Design the bracket that holds up the crane's flat-topped fenders, so that people can stand on them. There are 14 on each machine, 2,100 a year.

Measure y outwards from the frame rail's outer face and z from the underside of the fender's top sheet.
- The rail is 25 mm plate. Its face is free down to z = -500.
- The fender is 4 mm sheet. Its inner edge folds down against the rail, with a 10 mm outside radius, and ends at z = -136. The bracket must clear this flange.
- The fender's outer skirt has its inner face at y = 713.
- The tyre steers and rocks below. From y = 500 outwards, stay within 120 mm of the sheet.

Load: 1.5 kN at the outer end, one heavy man on one bracket. Expect mud and thrown stones.

This is a cantilever of almost 690 mm, so it is deep at the rail and shallow at the tip. I cut it from 10 mm S355 plate, weld it to the rail and paint it. At 2,100 a year a flat part with no folding is the quickest to make.

The root is 120 mm high, from z = -266 to -146, just below the fender's flange. Above that the edge steps out 20 mm, which clears the flange and its fold. A 10 mm radius eases the inner corner.

The weakest section is at that step, about 114 mm deep: 1.5 kN × 0.667 m over 21,500 mm³ is 47 MPa.

The lower edge rises to leave 46 mm at the tip, which keeps it above the tyre. The top edge lies flat under the sheet. The tip stops at y = 687, 26 mm short of the skirt.

The model, in FreeCAD:

```python
"""Fender rib, placed as on the crane: y from the crane's centre plane, z up from the ground.

The brief's zero is at y = RAIL_OUT = 502.5, z = DECK - FENDER_T = 1486.
"""

import FreeCAD as App
import Part
from FreeCAD import Vector

DECK = 1490
RAIL_Y = 490
RAIL_T = 25
RAIL_OUT = RAIL_Y + RAIL_T / 2
FENDER_T = 4
FENDER_RIB_T = 10
FENDER_RIB = [
    (RAIL_OUT, 1220),
    (1190, 1440),
    (1190, DECK - FENDER_T),
    (RAIL_OUT + 20, DECK - FENDER_T),
    (RAIL_OUT + 20, 1340),
    (RAIL_OUT, 1340),
]

points = [Vector(-FENDER_RIB_T / 2, y, z) for y, z in FENDER_RIB]
profile = Part.Face(Part.makePolygon(points + points[:1]))
rib = profile.extrude(Vector(FENDER_RIB_T, 0, 0))

corner = Vector(0, RAIL_OUT + 20, 1340)
inner_edges = [e for e in rib.Edges if e.CenterOfMass.distanceToPoint(corner) < 0.001]
result = rib.makeFillet(10, inner_edges)
Part.show(result)
```
